To change a chuck on a bayonet spindle, the operator loosens four nuts, turns a slotted ring and lifts the chuck away with the nuts still on their studs. Design that nut.

It runs on an M12 stud with 26.5 mm of thread beyond a 21.5 mm collar, and has to follow the stud through a 23 mm hole in the spindle's flange. Tightened, it presses on the ring round the stud with about 29 kN, at 70 Nm on the spanner. It is undone often, with coolant and chips about. 8,000 a year.

The 23 mm hole limits everything. A collar of 21.5 mm passes it with 0.75 mm all round and gives the widest bearing on the slotted ring; it is 4 mm thick. The hexagon above is 18 mm across flats and 20.8 mm across corners, so it stays inside the collar and passes the hole too.

The nut is 15 mm high, 1.25 diameters of thread, for 29 kN and frequent use. Its hexagon is chamfered at the outer end, which helps the spanner on.

Common M12 collar nuts, 25 mm across, don't pass the hole, so it is turned and tapped from 42CrMo4 bar and the hexagon milled. Tempering keeps the threads from wearing, and blackening slows rust.

CAD program (OpenSCAD, mm):

```openscad
// Collar nut.

$fn = 96;

STUD_M = 12;
COLLAR_D = 21.5;
FLATS_AF = 18;
NUT_H = 15;
NUT_COLLAR_H = 4;  // the collar, at z = 0, presses on the slotted ring

eps = 0.01;

module nut() {
    difference() {
        intersection() {
            union() {
                linear_extrude(NUT_H)
                    circle(r = FLATS_AF / 2 / cos(30), $fn = 6);
                cylinder(d = COLLAR_D, h = NUT_COLLAR_H);
            }
            cylinder(r1 = FLATS_AF / 2 + NUT_H, r2 = FLATS_AF / 2, h = NUT_H);
        }
        translate([0, 0, -eps])
            cylinder(d = STUD_M, h = NUT_H + 2 * eps);
    }
}

nut();
```
